Users of a welding robot often add a cable or hose under its elbow. It needs a shield on the outer side, with places to fasten it. The datum is the midpoint between two M5 threads, 80 mm apart, in the elbow's sloping underside.

- The underside is flat for 18 mm from the line of threads toward the outer side, and its rounded edge ends at 24 mm. The shield may not reach past that edge.
- A cable clamp needs two M4 threads, 33 and 47 mm from the datum toward the upper end, 20 mm below the surface, reached from the cable's side.
- A self-adhesive tie mount, 19 mm square, goes near the other end on the same side.
- Assume a pull of 100 N on the cable.
- Spatter falls on it.
- Quantity: 1,500 a year.

An angle does both jobs: one leg screws to the elbow and the other hangs down as shield and mounting wall. It is laser-cut from 2 mm S235 and bent once.

Both legs are 32 mm and the length is 110 mm, which covers both M5 screws and the clamp with metal to spare. The wall's outer face is 20 mm from the line of threads, 4 mm inside the elbow's edge. Below the bend, its inner face is flat for 28 mm, enough for the 19 mm tie mount.

A 100 N pull at 30 mm gives 3 N m. The clamp sits near one end, so only about 42 mm of the bend carries this, from the end of the sheet to 20 mm past the inner thread. That is about 107 MPa, under half of S235's yield of 235 MPa, so 2 mm is thick enough. The two M4 threads are tapped straight through the sheet, about three turns each, which suits a light clamp and saves nuts. The M5 holes are 5.5 mm. Powder coat covers the part except the two M4 threads, which are plugged while it is sprayed and baked.

The model, in build123d:

```python
"""Cable guard. The origin lies on the elbow's underside, 2 mm from the brief's datum toward the outer side; x runs toward the lower end, y toward the outer side, z up into the elbow."""

import math
from typing import NamedTuple
from build123d import *

def under(z, x=0, y=0):
    return Plane((x, y, z), (1, 0, 0), (0, 0, -1))


def right(y, x=0, z=0):
    return Plane((x, y, z), (1, 0, 0), (0, -1, 0))


def front(x, y=0, z=0):
    return Plane((x, y, z), (0, 1, 0), (1, 0, 0))


def laid_on(side, outline):
    """An outline in a link's own coordinates, on one of its sides."""
    return (side if sum(side.y_dir) > 0 else Plane(side.origin, side.x_dir, -side.z_dir)) * outline


class Bolts(NamedTuple):
    """Screws of one size. Each place lies where the thread begins, z toward the head; grip is what the screw clamps."""
    places: list
    m: int
    length: int
    grip: float
    head: str = "Screw"

    def seen_from(self, place):
        return self._replace(places=[Location(place).inverse() * p for p in self.places])

    @property
    def depth(self):
        return math.ceil(self.length - self.grip + 1.5 * PITCH[self.m])


def bolts(side, level, spots, m, length, grip, head="Screw"):
    return Bolts([side(level, *spot).location for spot in spots], m, length, grip, head)


PITCH = {3: 0.5, 4: 0.7, 5: 0.8, 6: 1, 8: 1.25, 10: 1.5}
CLEARANCE = {3: 3.4, 4: 4.5, 5: 5.5, 6: 6.6, 8: 9, 10: 11}
HEADS = {"Screw": {3: (5.5, 3), 4: (7, 4), 5: (8.5, 5), 6: (10, 6), 8: (13, 8), 10: (16, 10)},  # ISO 4762
         "Button screw": {3: (5.7, 1.65), 4: (7.6, 2.2), 5: (9.5, 2.75), 6: (10.5, 3.3), 8: (14, 4.4)}}  # ISO 7380
GUARD_LONG = 110
GUARD_LEG = 32
GUARD_CORNER = 18
GUARD_THICK = 2
GUARD_HOLES = bolts(under, 0, [(-40, -2), (40, -2)], 5, 10, GUARD_THICK, "Button screw")
GUARD_TAPS = bolts(right, GUARD_CORNER - GUARD_THICK, [(-47, -20), (-33, -20)], 4, 8, 0, "Button screw")  # for a dress clamp
UP, DOWN = (Align.CENTER, Align.CENTER, Align.MIN), (Align.CENTER, Align.CENTER, Align.MAX)


def pad(side, outline, high, mode=Mode.ADD):
    extrude(Face(laid_on(side, outline)), high, dir=side.z_dir, mode=mode)


def tap(*patterns, through=0):
    """Threads at their major diameter; the drill goes two pitches deeper."""
    for b in patterns:
        with Locations(*b.places):
            Cylinder(b.m / 2, through or b.depth, align=DOWN, mode=Mode.SUBTRACT)
            if not through:
                Cylinder((b.m - PITCH[b.m]) / 2, b.depth + 2 * PITCH[b.m], align=DOWN, mode=Mode.SUBTRACT)


def counterbore(b):
    return math.ceil(2 * HEADS[b.head][b.m][0]) / 2 + 0.5


def clear(*patterns, sink=0):
    """Clearance holes, counterbored from the head's seat upward by sink."""
    for b in patterns:
        with Locations(*[p * Pos(0, 0, b.grip / 2) for p in b.places]):
            Cylinder(CLEARANCE[b.m] / 2, b.grip + 1, mode=Mode.SUBTRACT)
        if sink:
            with Locations(*[p * Pos(0, 0, b.grip) for p in b.places]):
                Cylinder(counterbore(b) / 2, sink, align=UP, mode=Mode.SUBTRACT)


def angle_section(corner, leg_u, leg_v, thick):
    """A bent angle with its outer corner at (u, v) and legs toward -u and -v; the inner radius is one thickness."""
    (u, v), r = corner, 2 * thick
    with BuildLine(mode=Mode.PRIVATE) as outline:
        Polyline((u - r, v), (u - leg_u, v), (u - leg_u, v - thick), (u - r, v - thick))
        Polyline((u - thick, v - r), (u - thick, v - leg_v), (u, v - leg_v), (u, v - r))
        for radius in (thick, r):
            CenterArc((u - r, v - r), radius, 0, 90)
    return outline.wire()


with BuildPart() as guard:
    pad(front(-GUARD_LONG / 2), angle_section((GUARD_CORNER, 0), GUARD_LEG, GUARD_LEG, GUARD_THICK), GUARD_LONG)
    clear(GUARD_HOLES)
    tap(GUARD_TAPS, through=GUARD_THICK)

result = guard.part
```
